Design the plate that closes a robot joint's housing from behind, holds the motor's stator and draws off its 10 W; 300 a year. From the housing's rear face, plus inward, the stator (bore 18 mm, flat at 8.5 mm) lies at -0.1 to 7.9 mm, a sliding 10 x 15 x 4 bearing at 1.9 to 5.9 mm over a 0.7 mm wave washer and a 12.4 mm nut, and a 46 mm rotor turns from -0.5 mm up inside the housing's 50 mm bore, which is free to 9.9 mm; two link screws end 24 mm from the axis, at height 10 mm and 6 mm to each side. Behind, a circuit board lies at -6 mm on four M2.5 screws (43 mm circle), motor leads pass at two places, a cover bored 52 mm fits on, and six M4 screws on 58 mm and a 3 mm dowel go through. The housing is 65 mm round, with four scallops and a flat 30 mm from the axis, where the link is bolted on; on that side the board's header looks out through a 31 mm wide gap in the cover, and the plate fills the gap's top.

Heat and alignment decide this part. I leave it as bare 6061-T6, so that the stator's 10 W flow through a bonded boss into the plate and on to the housing.

The 49.99 mm spigot and the bearing's seat are turned in one chucking, which centres the shaft in the housing. The spigot is 9.6 mm high with a 1.5 mm wall, 0.5 mm clear of the rotor. Its end is pocketed for the link screws' tips and keeps a thin wall between them and the rotor. The boss is 17.96 mm outside and 15 mm inside; a flat on it clocks the stator, so the leads always meet their slots.

The plate is 5 mm thick at the edge. Behind, a 50 mm recess makes room for the board's parts, with four ears left for its screws. The slots are cut only 3.6 mm up from the plate's rear face, so they pass below the spigot's foot. A 1 mm rim centres the cover.

CAD program (build123d, mm):

```python
"""Motor plate. z = 0 is its face for the cover, 5 mm behind the housing's rear face; +z points into the housing, and the flat looks to -y."""

import math
from build123d import *

METRIC = {2.5: (0.45, 2.05, 2.7, 4.5, 2.5, 2), 3: (0.5, 2.5, 3.4, 5.5, 3, 2.5), 4: (0.7, 3.3, 4.2, 7, 4, 3)}
DRILL_POINT = 140
TAP_LEAD = 3  # pitches drilled past a blind thread
MOUTH = 0.1  # countersink round a tapped hole
LEAD_IN = 0.5
EDGE = 0.3
SLIP = 0.04  # play of pilots and bonded seats, off the shaft
CLOSE = 0.01  # play of the spigot in the housing's bore
DOWEL_PLAY = 0.2
CASE_D = 65
FLAT, FLAT_BLEND = 30, 8
FRONT = 270
SCALLOP_ANGLES = [FRONT + side * a for a in (62, 118) for side in (-1, 1)]  # each runs out early and leaves a full wall for tapping the holes beside it
SCALLOP_FLOOR, SCALLOP_R, SCALLOP_BLEND = 29.3, 35, 6
CASE_PCD = 58
CASE_ANGLES = [FRONT + side * a for a in (40, 90, 140) for side in (-1, 1)]
CASE_THREAD = 4
CASE_PILOT = 52
RIM_D = CASE_PILOT - 2 * SLIP  # the plate's pilot for the cover
DOWEL_D = 3
CASE_DOWEL_ANGLE = 70
HOUSING_L = 50
COLLAR_H = 6.5
OUT_SUNK = 1.8
RIB_H = 3.2
MOUNT_THREAD = 4
MOUNT_DEPTH = 8  # of the housing's threads for the link's screws
MOUNT_ENTRY = 6  # of the link's screws, as the rating label says
MOUNT_GUARD = FLAT - MOUNT_ENTRY - 0.1
OUT_BEARING, BACK_BEARING = (35, 47, 7), (25, 37, 7)
HUB_STEP = BACK_BEARING[2] + RIB_H
DISC_T = 1
RING_D = 50
RING_W = 6
CUP_REACH = 17.5
MOTOR_BEARING = (10, 15, 4)  # 6700-2RS
WALL_RIM_H = 3.1
STATOR_BORE = 18
STATOR_FLAT = 8.5
STACK = 8
BELL_HUB_L = 4
WASHER_H = 0.7
PLATE_T = 5
SPIGOT_D, PLATE_SPIGOT_H, PLATE_SPIGOT_BORE = RING_D - CLOSE, 9.6, 47  # in the housing's 50 mm bore
TIP_ROOM_W, TIP_ROOM_AT, TIP_ROOM_H = 3.2, 4.6, 1.9  # in the spigot, for the tips of the lowest mounting screws
PLATE_RIM_H, TONGUE_W = 1, 30.8
TONGUE_RELIEF, TONGUE_RELIEF_END = 3.2, -16.5
PLATE_FLOOR, STATOR_SEAT_D, STATOR_SEAT_H, NUT_ROOM_D = 2.7, 21, 4.9, 13
BOSS_H = STATOR_SEAT_H + STACK
RECESS_D, RECESS_TOP, EAR_R, CORNER_R = 50, 1, 3, 2.5  # room for the board's upper parts
WIRE_SLOTS = [(90, 13, 27), (180, 9, 24.5)]  # angle, width and outer radius: room for the phase and Hall leads while their plugs are pulled
WIRE_SLOT_IN, WIRE_SLOT_TOP = 13, 3.6
COVER_H = 11
IDLER_BEARING = (17, 30, 7)
IDLER_SUNK = 1.3
CAP_T = 0.6
CAP_LAND_H = 0.2
BOARD_PCD = 43
BOARD_ANGLES = (45, 135, 205, 335)
BOARD_THREAD = 2.5
Z_IDLER = CAP_T + CAP_LAND_H
Z_COVER = Z_IDLER + IDLER_BEARING[2] - IDLER_SUNK
Z_PLATE = Z_COVER + COVER_H
Z_HOUSING = Z_PLATE + PLATE_T
Z_OPEN = Z_HOUSING + HOUSING_L + COLLAR_H - OUT_SUNK - OUT_BEARING[2]
Z_HUB = Z_OPEN - HUB_STEP
Z_CUP = Z_HUB - DISC_T
Z_SEAT = Z_CUP - CUP_REACH
Z_RING = Z_SEAT - RING_W
Z_UPPER = Z_RING - WALL_RIM_H
Z_LOWER = Z_UPPER - BELL_HUB_L - MOTOR_BEARING[2]
UP = (Align.CENTER, Align.CENTER, Align.MIN)


def polar(radius, angles):
    return [(radius * math.cos(math.radians(a)), radius * math.sin(math.radians(a))) for a in angles]


def chamfered(points):
    """Corners (diameter, z) of a turned contour as (radius, z); a third number chamfers that corner."""
    corners, out = [(p[0] / 2, p[1]) for p in points], []
    for k, (r, z) in enumerate(corners):
        if len(points[k]) == 2:
            out.append((r, z))
            continue
        for r1, z1 in (corners[k - 1], corners[(k + 1) % len(corners)]):
            share = points[k][2] / math.hypot(r1 - r, z1 - z)
            out.append((r + (r1 - r) * share, z + (z1 - z) * share))
    return [p for k, p in enumerate(out) if math.dist(p, out[k - 1]) > 1e-6]


def half_section(points):
    with BuildSketch(Plane.XZ) as sketch:
        with BuildLine():
            Polyline(*chamfered(points), close=True)
        make_face()
    return sketch.sketch


def drill_depth(thread, depth):
    return depth + TAP_LEAD * METRIC[thread][0]


def point_length(diameter):
    return diameter / 2 / math.tan(math.radians(DRILL_POINT / 2))


def tapped_hole(thread, depth):
    """A countersunk tapped hole that goes down from z = 0, with its drilled end."""
    core, end = METRIC[thread][1], drill_depth(thread, depth)
    with BuildPart() as hole:
        revolve(half_section([(0, 0), (thread + 2 * MOUTH, 0), (thread, -MOUTH), (thread, -depth), (core, -depth), (core, -end), (0, -end - point_length(core))]), Axis.Z)
    return hole.part


def on_face(points, z, looks_up=True):
    return [Location((x, y, z), (0 if looks_up else 180, 0, 0)) for x, y in points]


def case_outline(grow=0):
    with BuildSketch() as outline:
        Circle(CASE_D / 2 + grow)
        with Locations(*polar(SCALLOP_FLOOR + SCALLOP_R, SCALLOP_ANGLES)):
            Circle(SCALLOP_R - grow, mode=Mode.SUBTRACT)
        fillet(outline.vertices(), SCALLOP_BLEND + grow)
        with Locations((0, -FLAT - grow)):
            Rectangle(CASE_D, CASE_D, align=(Align.CENTER, Align.MAX), mode=Mode.SUBTRACT)
        fillet(outline.vertices().group_by(Axis.Y)[0], FLAT_BLEND + grow)
    return outline.sketch


CASE_HOLES = polar(CASE_PCD / 2, CASE_ANGLES)
BOARD_HOLES = polar(BOARD_PCD / 2, BOARD_ANGLES)
CASE_DOWEL = polar(CASE_PCD / 2, [CASE_DOWEL_ANGLE])


def plate_recess():
    with BuildSketch() as recess:
        Circle(RECESS_D / 2)
        for angle, hole in zip(BOARD_ANGLES, BOARD_HOLES):  # ears that carry the board
            with Locations(Location(hole, angle)):
                Circle(EAR_R, mode=Mode.SUBTRACT)
                Rectangle(2 * EAR_R, 2 * EAR_R, align=(Align.MIN, Align.CENTER), mode=Mode.SUBTRACT)
        fillet([v for v in recess.vertices() if abs(math.hypot(v.X, v.Y) - RECESS_D / 2) < 1e-4 and abs(v.Y) > 1e-4], CORNER_R)
    return recess.sketch


def wire_slot(angle, width, outer):
    with BuildSketch() as slot:
        with Locations(Location(polar((WIRE_SLOT_IN + outer) / 2, [angle])[0], angle)):
            RectangleRounded(outer - WIRE_SLOT_IN, width, CORNER_R)
    return slot.sketch


def plate_bore():
    """From the boss's end: the seat in which the lower bearing slides, the wave washer's ledge, and room for the rotor's nut."""
    seat, ledge = MOTOR_BEARING[1], Z_LOWER - WASHER_H - Z_PLATE
    return [(seat, BOSS_H, EDGE), (seat, ledge), (NUT_ROOM_D, ledge), (NUT_ROOM_D, RECESS_TOP)]


top = PLATE_T + PLATE_SPIGOT_H
with BuildPart() as plate:
    with BuildSketch():  # rim that centres the cover, and the tongue over the header
        add(case_outline())
        with Locations((0, -CASE_D / 2)):
            Rectangle(TONGUE_W, CASE_D, mode=Mode.INTERSECT)
        Circle(RIM_D / 2)
        with Locations(*[(side * (TONGUE_W + TONGUE_RELIEF) / 2, TONGUE_RELIEF_END - MOUNT_DEPTH) for side in (-1, 1)]):
            SlotCenterToCenter(2 * MOUNT_DEPTH, TONGUE_RELIEF, rotation=90, mode=Mode.SUBTRACT)
    extrude(amount=-PLATE_RIM_H)
    extrude(case_outline(), PLATE_T)
    with Locations((0, 0, PLATE_FLOOR)):
        Cylinder(PLATE_SPIGOT_BORE / 2, PLATE_T, align=UP, mode=Mode.SUBTRACT)
    revolve(half_section([(PLATE_SPIGOT_BORE, PLATE_T), (SPIGOT_D, PLATE_T), (SPIGOT_D, top, LEAD_IN), (PLATE_SPIGOT_BORE, top)]), Axis.Z)
    with Locations((0, 0, RECESS_TOP)):
        Cylinder(NUT_ROOM_D / 2, PLATE_T, align=UP, mode=Mode.SUBTRACT)
    boss = [(STATOR_SEAT_D, RECESS_TOP), (STATOR_SEAT_D, STATOR_SEAT_H), (STATOR_BORE - SLIP, STATOR_SEAT_H), (STATOR_BORE - SLIP, BOSS_H, EDGE)]
    revolve(half_section(plate_bore() + boss), Axis.Z)
    with Locations((STATOR_FLAT - SLIP / 2, 0, STATOR_SEAT_H)):
        Box(1, STATOR_BORE, STACK, align=(Align.MIN, Align.CENTER, Align.MIN), mode=Mode.SUBTRACT)
    with BuildSketch(Plane.XY.offset(top)):
        with Locations(*[(side * (TIP_ROOM_AT + MOUNT_THREAD), -MOUNT_GUARD - TIP_ROOM_W / 2) for side in (-1, 1)]):
            SlotCenterToCenter(2 * MOUNT_THREAD, TIP_ROOM_W)
    extrude(amount=-TIP_ROOM_H, mode=Mode.SUBTRACT)
    extrude(Pos(0, 0, RECESS_TOP) * plate_recess(), -RECESS_TOP - PLATE_RIM_H, mode=Mode.SUBTRACT)
    for slot in WIRE_SLOTS:
        extrude(Pos(0, 0, WIRE_SLOT_TOP) * wire_slot(*slot), -WIRE_SLOT_TOP - PLATE_RIM_H, mode=Mode.SUBTRACT)
    with Locations(*CASE_HOLES):
        Hole(METRIC[CASE_THREAD][2] / 2)
    with Locations(*CASE_DOWEL):
        Hole((DOWEL_D + DOWEL_PLAY) / 2)
    with Locations(*on_face(BOARD_HOLES, -PLATE_RIM_H, False)):
        add(tapped_hole(BOARD_THREAD, PLATE_T), mode=Mode.SUBTRACT)

result = plate.part
```
